Where each arm of our spraying drone leaves the hub, the canopy has a notch that must be closed against spray, without the canopy chafing the carbon tube.

The tube is 40 mm in diameter; take its axis as datum. The notch is 46.6 mm wide, with a round top centred on the axis and straight sides down to the hub plate. The plate's top lies 24 mm below the axis, and the plate is 2.28 mm thick. The canopy's wall is 1.8 mm thick. Its outside is flush with the plate's edge at the bottom and leans 3° toward the hub, which makes 2.5 mm at the top of the notch.

The canopy is lifted straight off while the arms stay in place. The seal must stay on the tube then, and through daily hosing, sunlight and farm chemicals. 1,600 a year.

The seal has to grip the tube but let the canopy go, so it is tight on one and loose in the other. The bore is 39.1 mm, 0.9 mm under the tube. The tube stretches the neck, and that counts in the notch. Moulded 46 mm wide, the neck would have a wall of 3.45 mm, which thins only to 3.4 mm, so on the tube it would measure 40 + 2 × 3.4 = 46.8 mm. That is 0.1 mm a side too wide for the notch, and the neck would drag on the canopy instead of letting it go. Its straight sides are therefore moulded 45.2 mm apart. They spread to 46.0 mm, which leaves 0.3 mm a side and lets the canopy lift off. The round top has a radius of 23 mm: it just touches the notch's roof, where the leaning wall stands clear of the flange, and doesn't hinder the lift.

The leaning wall takes up 1.8 + 2.5 = 4.3 mm along the tube, so the neck is 6 mm long. Outside it is a flange 54 mm wide and 4 mm thick, which laps the wall by 3.7 mm a side. It reaches 26.3 mm below the axis and so covers the plate's edge too. Its outer edge is rounded by 2 mm.

EPDM stands sun, water and most farm chemicals. The shape is compression moulded and parts behind the flange. Everything draws along the tube, so a simple tool will do.

The part in build123d (millimetres):

```python
"""Arm grommet. Fills the canopy's notch round an arm; z runs along the arm."""

from build123d import *

TUBE_D = 40
GROMMET_D = 54
GROMMET_T = 4
GROMMET_NECK_D = 46
GROMMET_NECK_W = 45.2  # between the straight sides, which the tube spreads to 46.0
GROMMET_NECK = 6
RUBBER_GRIP = 0.9
CLAMP_H = 24
PLATE_T = 2.28
Z = Vector(0, 0, 1)
ON_BASE = (Align.CENTER, Align.CENTER, Align.MIN)


def seats(at, along):
    """One point or a list of them, with z along a hole."""
    return [Plane(Vector(p), z_dir=along) for p in (at if isinstance(at, list) else [at])]


def rod(at, along, d, length, mode=Mode.ADD):
    with Locations(seats(at, along)):
        Cylinder(d / 2, length, align=ON_BASE, mode=mode)


def hole(at, along, d, depth):
    rod(at, along, d, depth, Mode.SUBTRACT)


def arch(d, drop):
    """A round top on straight sides."""
    with BuildSketch() as sketch:
        Circle(d / 2)
        Rectangle(d, drop, align=(Align.CENTER, Align.MAX))
    return sketch.sketch


with BuildPart() as part:
    extrude(arch(GROMMET_D, CLAMP_H + PLATE_T), GROMMET_T)
    fillet(part.edges().group_by(Axis.Z)[-1], 2)
    with BuildSketch():
        add(arch(GROMMET_NECK_D, CLAMP_H))
        Rectangle(GROMMET_NECK_W, GROMMET_D, mode=Mode.INTERSECT)
    extrude(amount=-GROMMET_NECK)
    hole((0, 0, -GROMMET_NECK), Z, TUBE_D - RUBBER_GRIP, GROMMET_NECK + GROMMET_T)

result = part.part
```
